- First gear of a toy aircraft's propeller drive, on a motor shaft 2 mm across. The shaft stands 8 mm out of the motor's front face, which is the datum; a boss at its root is 1.3 mm high.
- It drives a plastic wheel: 65 teeth, module 0.5, pressure angle 20°, profile shift -0.3. The wheel's teeth lie 4 to 7 mm from the datum.
- Centres are 19 mm, and open to 19.16 in warm, damp air.
- Torque is 5 mN m at up to 30,000 rpm, with some grit about.
- The motor goes in with this gear fitted, through a 7.4 mm hole.
- 120,000 a year.

Centres of 19 mm at module 0.5 mean 76 teeth in all, so this gear has 11. So few teeth would be undercut, and a profile shift of +0.3 removes most of that and matches the wheel. The tips are then 6.8 mm across and pass the 7.4 mm hole with 0.3 mm to spare all round.

It is 5 mm long and sits flush with the shaft's end, so it overlaps the wheel by 1 mm on each side. The bore is 1.98 mm, a press fit of 0.02 on the shaft, with a lead-in at the end that goes on first. At the tooth roots 1.3 mm of metal is left round the bore.

The tooth force is only 5 / 2.75 = 1.8 N. Free-cutting brass C360 bears that, runs well on plastic and is quick to turn. The teeth are hobbed with the blank held on its finished bore, so that they run true to the shaft.

CAD program (CadQuery, mm):

```python
"""Pinion. z = 0 is the end that is flush with the shaft's, 8 mm from the motor's front face; the end with the lead-in, at z = 5, faces the motor."""

import math
import cadquery as cq

LEAD_IN = 0.3
MODULE = 0.5
PINION_TEETH = 11
SHIFT = 0.3
PRESSURE_ANGLE = 20
BACKLASH = 0.05
PINION_H = 5
PINION_BORE = 1.98


def gear_outline(teeth, shift):
    """Involute teeth, the first on +x."""
    alpha, pitch_r = math.radians(PRESSURE_ANGLE), MODULE * teeth / 2
    base_r, tip_r, root_r = pitch_r * math.cos(alpha), pitch_r + MODULE * (1 + shift), pitch_r - MODULE * (1.25 - shift)
    involute = lambda a: math.tan(a) - a
    thickness = MODULE * (math.pi / 2 + 2 * shift * math.tan(alpha)) - BACKLASH
    half = lambda r: thickness / (2 * pitch_r) + involute(alpha) - involute(math.acos(min(base_r / r, 1)))
    at = lambda r, a: (r * math.cos(a), r * math.sin(a))
    start, step = max(base_r, root_r), 2 * math.pi / teeth
    middle = (start + tip_r) / 2
    outline = cq.Workplane("XY").moveTo(*at(root_r, -half(start)))
    for a in (k * step for k in range(teeth)):
        if root_r < base_r:
            outline = outline.lineTo(*at(start, a - half(start)))
        outline = (
            outline
            .threePointArc(at(middle, a - half(middle)), at(tip_r, a - half(tip_r)))
            .threePointArc(at(tip_r, a), at(tip_r, a + half(tip_r)))
            .threePointArc(at(middle, a + half(middle)), at(start, a + half(start)))
        )
        if root_r < base_r:
            outline = outline.lineTo(*at(root_r, a + half(start)))
        outline = outline.threePointArc(at(root_r, a + step / 2), at(root_r, a + step - half(start)))
    return outline.close()


result = (
    gear_outline(PINION_TEETH, SHIFT)
    .extrude(PINION_H)
    .faces(">Z")
    .workplane(origin=(0, 0, PINION_H))
    .cskHole(PINION_BORE, PINION_BORE + 2 * LEAD_IN, 90)
)
```
